The electric starter of a mine machine stands in a sheet-metal cabinet. This part closes the lower part of the cabinet's outer side, and comes off on its own for work on the cables behind it.

Datum: the cabinet's front edge, at deck level.
- The opening is 606 mm long, up to the next cover, and 330 mm high, up to the door. Neither may be touched.
- Two upright steel bows stand behind it, with M8 threads 75 and 530 mm from the front, each at heights of 60 and 290 mm.
- One man takes it off, with one tool.
- It meets splashed slime, boots and small stones.

Thirty are needed each year.

Nothing here asks for a fold: the bows give the flatness, and the part only fills a rectangle. I make it a flat laser-cut sheet of 3 mm S235, 604 x 328 mm, which leaves 2 mm to the next cover and to the door.

At 3 mm it stands up to boots and stones between screws 455 mm apart, and weighs 4.7 kg, so one man holds it easily with one hand while he takes out the last screw. Four screws are enough, one at each thread in the bows. Their holes are 9 mm for M8, and that play lets the fitter even out the gaps before tightening.

The model, in CadQuery:

```python
"""Cabinet skirt, drawn flat in the machine's coordinates: x runs to the rear, y upward and z outward from the bows.
The brief's datum, the cabinet's front edge at deck level, is at x = -185, y = 500."""

import cadquery as cq

deck_z = 500
sheet_t = 3
cabinet_x = (-185, 1187)
cabinet_seam_x = 420
skirt_top = 828
bow_xs = (-110, 345)
bow_side_zs = (560, 790, 865, 925, 1200)


def make_cabinet_skirt():
    return (
        cq.Workplane("XY")
        .moveTo(cabinet_x[0], deck_z)
        .lineTo(cabinet_seam_x - 1, deck_z)
        .lineTo(cabinet_seam_x - 1, skirt_top)
        .lineTo(cabinet_x[0], skirt_top)
        .close()
        .pushPoints([(x, z) for x in bow_xs for z in bow_side_zs if z < skirt_top])
        .circle(9 / 2)
        .extrude(sheet_t)
    )


result = make_cabinet_skirt()
```
